One hand both clamps a miter gauge's angle and pushes the gauge past the saw with this upright handle. Its foot stands 6.5 mm above the table, on a steel pad 22 mm across. An M6 stud, 30 mm long and fixed in the handle, must reach 15 mm below the foot to grip the bar. The palm pushes with up to 150 N, 50 mm above the table, while the handle has been tightened with 1.5 to 3 N·m; the lower torque gives about 0.9 kN of clamping force. The fence's top is 75.3 mm above the table, and its back edge comes within 22.5 mm of the handle's axis at the end of the swing, and fingers should still find a hold. Expect sweat and dust, and 1,500 handles a year.

The foot must not tip over its edge under the push: 150 N × 43.5 mm over a 10.5 mm foot radius needs 620 N, and 0.9 kN is there. So the foot is 21 mm across, as wide as the pad allows with a small margin.

Above it the handle widens over 28 mm to 30 mm diameter, which gives the hand a radius for 3 N·m and still leaves 7.5 mm to the fence at the end of the swing. There the user grips it by the top, so it is 80 mm high and ends 11 mm above the fence, with a 4 mm rounded edge for the palm.

It is turned from 6061-T6 bar, diamond knurled and anodised. The blind M6 thread is 17 mm deep in a 20 mm hole. The stud seats 15 mm in, where the tap's lead begins, and the rest is room for the tap and chips.

The part in CadQuery (millimetres):

```python
"""Lock handle, upright; z = 0 is its foot, 6.5 mm above the table."""

import cadquery as cq

PITCH = {3: 0.5, 4: 0.7, 5: 0.8, 6: 1}
HANDLE_D, HANDLE_H, HANDLE_ROUND, HANDLE_FOOT, HANDLE_TAPER = 30, 80, 4, 21, 28
HANDLE_STUD_IN = 15


def stud_hole(thread, stud_in):
    """How deep a stud's hole is tapped, and drilled; the stud seats where the tap's lead of two pitches begins."""
    return stud_in + 2 * PITCH[thread], stud_in + 5 * PITCH[thread]


diameter = HANDLE_D
height = HANDLE_H
top_round = HANDLE_ROUND
foot = HANDLE_FOOT
taper = HANDLE_TAPER
thread = 6
stud_in = HANDLE_STUD_IN

part = (
    cq.Workplane("XZ")
    .polyline([(0, 0), (foot / 2, 0), (diameter / 2, taper), (diameter / 2, height), (0, height)])
    .close()
    .revolve(360, (0, 0, 0), (0, 1, 0))
    .faces(">Z")
    .edges()
    .fillet(top_round)
)
for across, depth in zip((thread, thread - PITCH[thread]), stud_hole(thread, stud_in)):
    part = part.cut(cq.Workplane("XY").circle(across / 2).extrude(depth))

result = part
```
